This propeller serves the two rotors of a quadcopter that turn clockwise, seen from above. Each must give 7.6 N upward from a motor rated 0.12 N m that runs at 10,545 rpm unloaded.

Datum is the seat on the rotor's cap, heights upward. A key, 11 across with two flats 8.2 apart, rises to 3. A spigot of 7.95 rises to 7.6, where an 11 mm nut stops on it. An O-ring, 8 x 1, under the nut needs a gap of 0.8 and must press the propeller down.

The other two rotors have a key 10 across with flats at 9. This propeller must not seat on them, nor upside down on its own. Motors stand 269 apart. Customers fit it by hand, outdoors. Make 20,000 a year.

A diameter of 230 leaves 39 between neighbouring tips. The two blades are widest at radius 65, with a chord of 23 in plan, and their pitch there is 2π x 65 x tan 16° = 117.

With 3.8 N a blade acting near radius 80, the root at the hub sees about 3.8 x 73 / 9.5 mm³ = 29 MPa, and centrifugal pull comes on top. Glass-filled PA6 has the strength and stiffness for it. Blades thin from 3.6 at the root to 0.9 at the tip.

The hub is 14 across and 7.5 high. Its keyed recess has 0.1 of play, so its flats are too close for the other key. On top, a recess 0.7 deep holds the O-ring. Upside down, that recess of 10.3 cannot pass the 11 mm key. The part is moulded through the hub, and the bore is then drilled and reamed to 8, which removes the gate and centres the propeller.

The model, in build123d:

```python
"""White propeller. The origin is the middle of the hub, and the thrust goes toward -z: the cap's seat is at z = 3.75, and the brief's heights run from there toward -z."""

import functools
import math
from build123d import *

DRAFT = 1
GLAND = 0.8
SPIGOT_H = 7.6
KEYS, KEY_H, KEY_PLAY = {"red": (10, 9), "white": (11, 8.2)}, 3, 0.1  # diameter and across flats: a propeller seats only on its own hand of cap, and one way up
HUB_D, HUB_H = 14, 7.5
HUB_BORE, HUB_CORE_D, HUB_WEB_T, HUB_RECESS_D = 8, 7.2, 1.5, 10.3  # the bore is drilled and reamed, which takes the sprue and its web away
BLADE = ((5.2, 3.9, 18, 3.6, 0), (12, 5, 24, 3.2, 0.3), (22, 6.8, 29, 2.8, 1.1), (35, 9.1, 27, 2.4, 2), (50, 10.9, 20, 2.2, 1.7), (65, 11.5, 16, 2, 1.3), (80, 11, 13, 1.8, 1),
         (95, 9.2, 11, 1.5, 0.8), (105, 6.9, 10, 1.3, 0.7), (111, 4.7, 9.5, 1.1, 0.7), (114, 2.5, 9, 1, 0.7), (115, 1, 9, 0.9, 0.7))
BLADE_EDGE, BLADE_CAMBER = 0.7, 0.004


def tan(degrees):
    return math.tan(math.radians(degrees))


def peg(x, y, tip, root, d, draft=DRAFT):
    """An upright pin, d across at the height of its tip, that widens toward its root."""
    h, plane = abs(root - tip), Plane((x, y, tip), z_dir=(0, 0, root - tip))
    return Solid.make_cone(d / 2, d / 2 + h * tan(draft), h, plane) if draft else Solid.make_cylinder(d / 2, h, plane)


def smooth(rows, x):
    """The row at x, on curves that pass through the given rows and never overshoot them."""
    rates = [[(v - u) / (b[0] - a[0]) for u, v in zip(a, b)] for a, b in zip(rows, rows[1:])]
    slopes = [rates[0], *([2 * p * q / (p + q) if p * q > 0 else 0 for p, q in zip(a, b)] for a, b in zip(rates, rates[1:])), [1] + [0] * len(rows[0])]
    k = max(i for i in range(len(rows) - 1) if rows[i][0] <= x + 1e-9)
    h = rows[k + 1][0] - rows[k][0]
    t = (x - rows[k][0]) / h
    return [(1 + 2 * t) * (1 - t) ** 2 * a + t * (1 - t) ** 2 * h * p + t * t * (3 - 2 * t) * b + t * t * (t - 1) * h * q for a, b, p, q in zip(rows[k], rows[k + 1], slopes[k], slopes[k + 1])]


def blade_stations():
    return [smooth(BLADE, r) for r in (BLADE[0][0], 8, *range(12, 100, 8), 100, 105, 108, 111, 113, 114.3, BLADE[-1][0])]


def blade_middle(y, angle, rise):
    """The height of a right-handed blade's camber line."""
    return y * tan(angle) + BLADE_CAMBER * y * y - rise


def blade_section(r, half, angle, thick, rise):
    """An aerofoil whose leading edge is at -y; both edges end in a land."""
    shape = (0, 0.62, 0.93, 1, 0.86, 0.55, 0)
    ys = [half * u for u in (-1, -0.85, -0.6, -0.3, 0.1, 0.55, 1)]
    back, face = (Edge.make_spline([Vector(r, y, blade_middle(y, angle, rise) + way * (BLADE_EDGE + (thick - BLADE_EDGE) * k) / 2) for y, k in zip(ys, shape)], parameters=[y / half for y in ys]) for way in (-1, 1))
    return Wire([back, Edge.make_line(back @ 1, face @ 1), face, Edge.make_line(face @ 0, back @ 0)])


def key_outline(colour, play=0):
    d, flats = KEYS[colour]
    with BuildSketch() as key:
        Circle((d + play) / 2)
        Rectangle(HUB_D, flats + play, mode=Mode.INTERSECT)
    return key.sketch


@functools.cache
def make_propeller(colour, reamed=True):
    """Right-handed; the white one is then mirrored."""
    blade = Solid.make_loft([blade_section(*row) for row in blade_stations()])
    floor = HUB_H / 2 - KEY_H - KEY_PLAY
    with BuildPart() as propeller:
        add([peg(0, 0, way * HUB_H / 2, 0, HUB_D) for way in (-1, 1)])
        with PolarLocations(0, 2):
            add(blade)
        with BuildSketch(Plane.XY.offset(floor)):
            add(key_outline(colour, KEY_PLAY))
        extrude(amount=HUB_H, mode=Mode.SUBTRACT)
        add(peg(0, 0, HUB_H / 2 - SPIGOT_H + GLAND, -HUB_H, HUB_RECESS_D), mode=Mode.SUBTRACT)  # the O-ring in it presses the hub on its seat
        add(peg(0, 0, HUB_H, -HUB_H, HUB_BORE, 0) if reamed else peg(0, 0, floor - HUB_WEB_T, -HUB_H, HUB_CORE_D), mode=Mode.SUBTRACT)
    return propeller.part


with BuildPart() as propeller:
    add(make_propeller("white"))
    mirror(about=Plane.XZ, mode=Mode.REPLACE)

result = propeller.part
```
